Owners haul a wet pool cleaner out by a grip across its nose: 200 N upward. This part is the grip's upper half and takes the load into the deck.

Datum: x from the centre plane, y from the front axle, z from the floor. The deck is at z 234, 2.8 mm thick, with 4.5 mm holes at x ±111, y 30 and x ±118, y 43, reached from below. A lower half, 10 mm deep at the middle, is joined on along this seam:

| x | y | z |
|---|---|---|
| 0 | −16 to 16 | 271 |
| 40 | −13.5 to 19 | 270 |
| 75 | −4 to 30 | 265 |
| 103 | 11 to 47 | 252 |
| 126 | 28 to 58 | 239.5 |
| 136 | 41 to 58 | 235.5 |

The lower half is open over the deck holes. Stay below z 320. The grip floods, and must not trap air. Sun and chlorine; 40,000 a year.

A hollow arch is stiff for its weight, and splitting it at the seam lets each half leave a simple mould. ASA keeps its strength and colour in the sun.

The wall is 2.5 mm and the crown reaches z 284, which makes the closed grip 32 × 23 mm at the middle. Taken as a beam of 229 mm between the screws, it sees 200 × 229 / 4 = 11,450 N mm. Divided by a section modulus of about 1,680 mm³, that is 7 MPa, somewhat more with the corners rounded for the palm.

Four bosses run down inside to the deck and pass the lifting force from this half into the screws. Their pilots are deep enough for 13 mm of thread from a 3.9 mm screw. The screws don't share the load evenly: the hand pulls at y 0, ahead of all four, so the grip tips about the rear of its feet, near y 57. On each side 100 × 57 = 5,700 N mm is held at levers of 27 and 14 mm, which puts about 166 N on the front screw and 86 N on the rear one. Spread over 13 mm of a 3.9 mm thread, 166 N is 1 MPa of shear, which ASA bears easily.

The fingers press the lower half up against this one, so lifting squeezes the seam and doesn't pull it open. It must still be bonded all along: the two halves bend as one closed beam only if the seam carries the shear between them, 1 to 2 MPa. Two 4.5 mm holes near the crown let the air out as the robot sinks.

CAD program (build123d, mm):

```python
"""Carry handle."""

from functools import cache
from math import acos, cos, degrees, hypot, radians, tan
from build123d import *

WALL = 2.5
DRAFT = 1
FIT_DRAFT = 0.6  # on bosses and vents
SCREW_PILOT = 3.1
BOSS_D = 8
RIM_Z = 234
HANDLE = [  # x, front, rear, underside, seam, top
    (0, -16, 16, 261, 271, 284), (20, -15.5, 16.5, 261, 271, 284), (40, -13.5, 19, 260, 270, 283.5), (58, -10, 23, 258.5, 268.5, 282),
    (75, -4, 30, 255, 265, 279), (90, 3, 39, 247, 259, 274), (103, 11, 47, 233, 252, 267), (115, 19, 54, 224, 245.5, 259),
    (126, 28, 58, 218, 239.5, 250), (136, 41, 58, 216, 235.5, 240)]
HANDLE_VENT = (48, -3)
HANDLE_SCREWS = ((111, 30), (118, 43))


def slope(angle):
    return tan(radians(angle))


def rect(u0, v0, u1, v1, radius=0):
    (u0, u1), (v0, v1) = sorted((u0, u1)), sorted((v0, v1))
    return [(u0, v0, radius), (u1, v0, radius), (u1, v1, radius), (u0, v1, radius)]


def outline(corners, inset=0, z=0, plane=Plane.XY):
    """A closed sketch through corners (u, v, radius), drawn in by inset (one value, or one for each side)."""
    points, count = [Vector(c[0], c[1], z) for c in corners], len(corners)
    hand = 1 if sum(a.cross(b).Z for a, b in zip(points, points[1:] + points[:1])) > 0 else -1
    insets = inset if isinstance(inset, (list, tuple)) else [inset] * count
    ways = [(points[(k + 1) % count] - points[k]).normalized() for k in range(count)]
    edges, ends = [], []
    for k, corner in enumerate(corners):
        before, after = ways[k - 1], ways[k]
        turn = before.cross(after).Z
        point = points[k] + (after * insets[k - 1] - before * insets[k]) * (hand / turn)
        radius = corner[2] if len(corner) > 2 else 0
        if radius:
            radius = max(radius - (insets[k - 1] + insets[k]) / 2 * (hand if turn > 0 else -hand), 0.2)
        half = acos(before.dot(after)) / 2
        middle = point + (after - before).normalized() * (radius / cos(half) - radius)
        ends.append((point - before * radius * tan(half), middle if radius else None, point + after * radius * tan(half)))
    for k, (start, middle, end) in enumerate(ends):
        if middle is not None:
            edges.append(Edge.make_three_point_arc(start, middle, end))
        edges.append(Edge.make_line(end, ends[(k + 1) % count][0]))
    return plane * Wire(edges)


def between(low, high):
    """The face that joins an edge of one sketch to its twin in the next: flat or conical where it can be."""
    a, b, c, d = low @ 0, low @ 1, high @ 1, high @ 0
    if low.geom_type == GeomType.LINE and abs((b - a).cross(d - a).normalized().dot(c - a)) < 1e-7:
        return Face(Wire.make_polygon([a, b, c, d]))
    if low.geom_type == GeomType.CIRCLE:
        axis, angle = Axis(low.arc_center, (a - low.arc_center).cross(low % 0)), degrees(low.length / low.radius)
        coaxial = (high.arc_center - low.arc_center).cross(axis.direction).length < 1e-7
        if coaxial and abs(degrees(high.length / high.radius) - angle) < 1e-7 and (low % 0).cross(high % 0).length < 1e-7:
            return Face.revolve(Edge.make_line(a, d), angle, axis)
    return Face.make_surface_from_curves(low, high)


def ruled(*sketches):
    """A loft that runs straight from sketch to sketch."""
    edges = [sketch.edges() for sketch in sketches]
    if len(edges[0]) == 1:
        return Solid.make_loft(list(sketches), ruled=True)
    sides = [between(*pair) for low, high in zip(edges, edges[1:]) for pair in zip(low, high)]
    return Solid(Shell([Face(sketches[0]), *sides, Face(sketches[-1])]))


def pad(corners, z0, z1, draft=DRAFT, inset=0, plane=Plane.XY):
    """A sketch extruded from z0 to z1, narrowing by the draft."""
    return ruled(outline(corners, inset, z0, plane), outline(corners, inset + abs(z1 - z0) * slope(draft), z1, plane))


def block(x0, y0, z0, x1, y1, z1):
    return pad(rect(x0, y0, x1, y1), z0, z1, 0)


def spun(profile, u=0, v=0, plane=Plane.XY):
    """A profile of (radius, height), with a third size where the corner is rounded, revolved about the plane's normal through (u, v)."""
    plain = all(len(corner) == 2 for corner in profile)
    sketch = Face(Wire.make_polygon([(r, 0, z) for r, z in profile]) if plain else outline(profile, plane=Plane.XZ))
    return plane * (Pos(u, v) * Solid.revolve(sketch, 360, Axis.Z))


def peg(u, v, d, z0, z1, draft=FIT_DRAFT, plane=Plane.XY):
    """A round boss or hole, d across at z0, narrowing by the draft toward z1."""
    return spun([(0, z0), (d / 2, z0), (d / 2 - abs(z1 - z0) * slope(draft), z1), (0, z1)], u, v, plane)


def common(shape, *others):
    for other in others:
        shape = Part(shape.intersect(other).solids())
    return shape


def pilot(u, v, mouth, end, d=SCREW_PILOT, plane=Plane.XY):
    """The hole for a thread-forming screw."""
    return peg(u, v, d + 0.1, mouth, end, 0.55, plane)


def across(shape):
    """The same feature on the other side."""
    return shape.mirror(Plane.YZ)


def paired(*shapes):
    return [*shapes, *map(across, shapes)]


HANDLE_ROWS = [(-x, *rest) for x, *rest in HANDLE[:0:-1]] + HANDLE


def handle_body(way, wall=0):
    """The top (way = 1) or the underside (-1) of the handle, run a little past its seam; with wall, the room in it."""
    rows, sketches, end = HANDLE_ROWS[1:-1] if wall and way < 0 else HANDLE_ROWS, [], HANDLE[-1][0]
    for k, (x, y0, y1, low, seam, top) in enumerate(rows):
        a, b, column = rows[max(k - 1, 0)], rows[min(k + 1, len(rows) - 1)], 5 if way > 0 else 3
        front, rear, crown = (wall * hypot(1, (b[i] - a[i]) / (b[0] - a[0])) for i in (1, 2, column))
        edge = (top if way > 0 else low) - way * crown
        base, height = seam - 3 * way, abs(edge - seam) + 3
        lean, radius = 0.14 * height, min(0.62 * height, 9 - wall)
        corners = [(y0 + front - 0.4, base), (y1 - rear + 0.4, base), (y1 - rear - lean, edge, radius), (y0 + front + lean, edge, radius)]
        sketches.append(outline(corners, 0, x, Plane.YZ))
    body = Solid.make_loft(sketches)
    return body if way < 0 else common(body, pad(rect(-end, -60, end, 100), RIM_Z - 3, RIM_Z + 60, inset=wall + 0.05))  # draft on its ends


def under_handle_seam(rise=0):
    seam = [Vector(x, -80, z + rise) for x, _, _, _, z, _ in HANDLE_ROWS]
    first, last = seam[0], seam[-1]
    rest = Wire.make_polygon([last, last + Vector(60, 0, 0), (last.X + 60, -80, 150), (first.X - 60, -80, 150), first - Vector(60, 0, 0), first], close=False)
    return Solid.extrude(Face(Wire([Edge.make_spline(seam), *rest.edges()])), (0, 220, 0))


@cache
def make_carry_handle():
    with BuildPart() as handle:
        add(handle_body(1))
        add([handle_body(1, WALL), under_handle_seam()], mode=Mode.SUBTRACT)
        inside = handle_body(1, WALL / 2)
        for x, y in HANDLE_SCREWS:
            add(paired(common(peg(x, y, BOSS_D - 0.4, 262, RIM_Z), inside.fuse(block(x - 6, y - 6, RIM_Z, x + 6, y + 6, RIM_Z + 12.5)))))
        add(paired(*[pilot(x, y, RIM_Z, RIM_Z + 24 - 0.8 * (x - HANDLE_SCREWS[0][0])) for x, y in HANDLE_SCREWS], peg(*HANDLE_VENT, 4.5, 290, 272)),
            mode=Mode.SUBTRACT)
    return handle.part


result = make_carry_handle()
```
